In our ejector a 1.3 mm air jet, from a 0.95 mm throat, must be caught, mixed with the air it sucks along and slowed down. This part does that, and it also has to hold the metal jet nozzle exactly in line.

Zero is the point where the jet enters the mixing passage; downstream is positive. The jet nozzle has a pilot 5.1 mm across and 3 mm long, then a slim nose ending 5.5 mm past its shoulder; its tip belongs at -1.5 mm. Suction air arrives around the part in an 8.9 mm bore, which widens to about 10.1 mm at +5 mm. An O-ring 7.5 × 1.5 seals there. A fork clip 0.8 mm thick, centred at +9.3 mm, grips a 7.6 mm neck and holds the part against 27 N from the supply. A silencer with a 7.3 mm bore pushes on from +13.1 mm. Quantity: 1,500 a year.

Holding the jet and catching it in one piece keeps both in line. A sleeve 7 mm long takes the jet's pilot in a 5 mm bore; acetal stretches the 2% that this press fit asks. The sleeve's end stops the jet's shoulder and so sets the 1.5 mm gap.

The passage narrows from 3 to 1.8 mm, 3.6 times the area of the jet's throat, runs straight for 6 mm and opens at 7° to 3.2 mm. All of it can be drawn along the axis, so the part is moulded. A 3.2 mm hole is then drilled across the sleeve, which gives two suction openings at the jet's tip.

The mould parts at the flange, which keeps flash off the O-ring's 7.7 mm seat. The flange, 9.9 mm across, backs the ring on one side and bears on the clip on the other. A 0.5 mm flat on it keeps the gate's stub away from the bore.

The model, in build123d:

```python
"""Receiver nozzle. Sleeve for the jet, mixing throat and diffuser; the air runs along +z."""

import math
from build123d import *

DRAFT, BORE_DRAFT = 1, 0.55
EXHAUST_MOUTH_X = -18
SLOT_AT = 2.8
JET_STOP_X = 6.2
JET_L = 10.2
JET_SHOULDER = 4.7
SLEEVE_D = 5
JET_PILOT_L = 3
SUCTION_HOLE_D, SUCTION_HOLE_AT = 3.2, 2.1
JET_PLAY = 0.4  # takes up the lengths of jet and receiver
JET_REAR_X = JET_STOP_X - JET_PLAY
JET_GAP = 1.5
RECEIVER_L, RECEIVER_THROAT_D, RECEIVER_THROAT, DIFFUSER_ANGLE = 19, 1.8, (1.5, 7.5), 7
STEM_D, NECK_D, SEAL_SEAT_D = 9.9, 7.6, 7.7  # what plugs into a socket: lands, clip neck, O-ring seat
SLEEVE_L = JET_L - JET_SHOULDER + JET_GAP
RECEIVER_X = JET_REAR_X - JET_L - JET_GAP
RECEIVER_GLAND = (5, 7.1)  # its O-ring lies between a step in the body and the receiver's flange
GATE_FLAT = 0.5  # on that flange; it keeps the gate's vestige off the body's bore
SILENCER_GRIP = 5
SILENCER_X = EXHAUST_MOUTH_X - 1
CLIP_T = 0.8
UP = (Align.CENTER, Align.CENTER, Align.MIN)


def tan(degrees):
    return math.tan(math.radians(degrees))


def turned(profile, plane=Plane.XY):
    """A body of revolution about the plane's normal, from its outline as (radius, height)."""
    with BuildPart() as body:
        with BuildSketch(Plane(plane.origin, plane.x_dir, -plane.y_dir)):
            Polygon(*profile, align=None)
        revolve(axis=Axis(plane.origin, plane.z_dir))
    return body.part


def rod(steps, plane=Plane.XY):
    """A solid body of revolution through (diameter, height) steps."""
    return turned([(0, steps[0][1]), *[(d / 2, z) for d, z in steps if d], (0, steps[-1][1])], plane)


def narrowed(d, length):
    """The diameter that a cored bore has left after this length."""
    return d - 2 * length * tan(BORE_DRAFT)


RECEIVER_FLANGE = (RECEIVER_GLAND[1], RECEIVER_X - EXHAUST_MOUTH_X - SLOT_AT - CLIP_T / 2 - 0.05)
RECEIVER_TAIL = RECEIVER_X - SILENCER_X + SILENCER_GRIP
RECEIVER_TAIL_D = narrowed(NECK_D, RECEIVER_TAIL - RECEIVER_FLANGE[1])
RECEIVER_EXIT_D = RECEIVER_THROAT_D + 2 * (RECEIVER_L - RECEIVER_THROAT[1]) * tan(DIFFUSER_ANGLE / 2)
RECEIVER_BORE = [(SLEEVE_D + 0.4, -SLEEVE_L), (SLEEVE_D, 0.3 - SLEEVE_L), (SLEEVE_D, JET_PILOT_L - SLEEVE_L), (narrowed(SLEEVE_D, SLEEVE_L - JET_PILOT_L), 0),
                 (3, 0), (RECEIVER_THROAT_D, RECEIVER_THROAT[0]), (RECEIVER_THROAT_D, RECEIVER_THROAT[1]), (RECEIVER_EXIT_D, RECEIVER_L)]


def receiver_form():
    """The receiver before its suction holes are drilled."""
    nose_d = SEAL_SEAT_D - 2 * (SLEEVE_L + RECEIVER_GLAND[0]) * tan(DRAFT)
    with BuildPart() as receiver:
        add(rod([(nose_d - 0.4, -SLEEVE_L), (nose_d, 0.4 - SLEEVE_L), (SEAL_SEAT_D, RECEIVER_GLAND[0]), (SEAL_SEAT_D, RECEIVER_FLANGE[0]), (STEM_D, RECEIVER_FLANGE[0]),
                 (STEM_D, RECEIVER_FLANGE[1]), (NECK_D, RECEIVER_FLANGE[1]), (RECEIVER_TAIL_D, RECEIVER_TAIL), (RECEIVER_TAIL_D - 0.8, RECEIVER_L)]))
        add(rod(RECEIVER_BORE), mode=Mode.SUBTRACT)
        with Locations((STEM_D / 2, 0, 0)):
            Box(2 * GATE_FLAT, STEM_D, RECEIVER_L, align=UP, mode=Mode.SUBTRACT)
    return receiver.part


with BuildPart() as receiver:
    add(receiver_form())
    with Locations(Plane.XZ.shift_origin((0, 0, -SUCTION_HOLE_AT))):
        Cylinder(SUCTION_HOLE_D / 2, STEM_D, mode=Mode.SUBTRACT)

result = receiver.part
```
